A hydraulic cylinder swings a drill feed sideways, and its fixed end is pinned between two of these supports. They are welded to the flat side of a steel block 120 mm long and 112 mm high. Measured from the block's rear corner, the 40 mm pin stands 80 mm forward and 45 mm out from that side. The cylinder's eye is 40 mm wide with 1 mm of play on each side. It pushes with 134 kN or pulls with 107 kN, nearly parallel to the block's side, and turns a little on the pin as the feed swings. We need 120 a year.

Each plate takes half the push, 67 kN. At 15 mm thick the pin bears on the hole with 67,000/(40 × 15) = 112 MPa, which S355 carries well for a pin that stays still in the plate.

Round the 40 mm hole I draw an eye of 42 mm radius, leaving 22 mm of metal on each side. Half the 107 kN pull gives about 81 MPa there. Straight flanks run from the eye to a foot as long as the block, 120 mm. The force acts 45 mm out from the weld, so it bends the foot with 3 kN·m, or about 84 MPa over the full length. A shorter foot would raise that with the square of its length.

The outline is flat and laser cut. The pin hole is bored to size, so that both plates share the load.

CAD program (FreeCAD, mm):

```python
"""Feed swing lug. x runs forward and -y out from the block, whose rear corner is at (1360, -85)."""

import math
import FreeCAD as App
import Part
from FreeCAD import Vector

LUG = 15
PIN_M = 40
FEED_SWING_BASE = (1440, -130)
HANGER_X = (1360, 1480)
HANGER_Y = (-85, -5)
FEED_SWING_LUG = [(HANGER_X[0], HANGER_Y[0]), (*FEED_SWING_BASE, 42), (HANGER_X[1], HANGER_Y[0])]


def polar(radius, angle):
    return Vector(radius * math.cos(angle), radius * math.sin(angle), 0)


def wrap(stations):
    """A face drawn tight round corners (x, y) and eyes (x, y, radius), listed counter-clockwise."""
    eyes = [(Vector(s[0], s[1], 0), s[2] if len(s) == 3 else 0) for s in stations]
    following = [*eyes[1:], eyes[0]]
    outs = []
    runs = []
    for (a, ra), (b, rb) in zip(eyes, following):
        along = b - a
        out = math.atan2(along.y, along.x) - math.acos((ra - rb) / along.Length)
        outs.append(out)
        runs.append((a + polar(ra, out), b + polar(rb, out)))
    edges = []
    for i, (eye, radius) in enumerate(following):
        a, b = runs[i]
        j = (i + 1) % len(runs)
        c = runs[j][0]
        edges.append(Part.LineSegment(a, b).toShape())
        if (c - b).Length > 0.001:
            sweep = (outs[j] - outs[i]) % (2 * math.pi)
            middle = eye + polar(radius, outs[i] + sweep / 2)
            edges.append(Part.Arc(b, middle, c).toShape())
    return Part.Face(Part.Wire(edges))


stations = FEED_SWING_LUG
holes = {PIN_M: [FEED_SWING_BASE]}
thickness = LUG

plate = wrap(stations).extrude(Vector(0, 0, thickness))
for d, points in holes.items():
    for x, y in points:
        plate = plate.cut(Part.makeCylinder(d / 2, thickness + 2, Vector(x, y, -1)))

result = plate
Part.show(result)
```
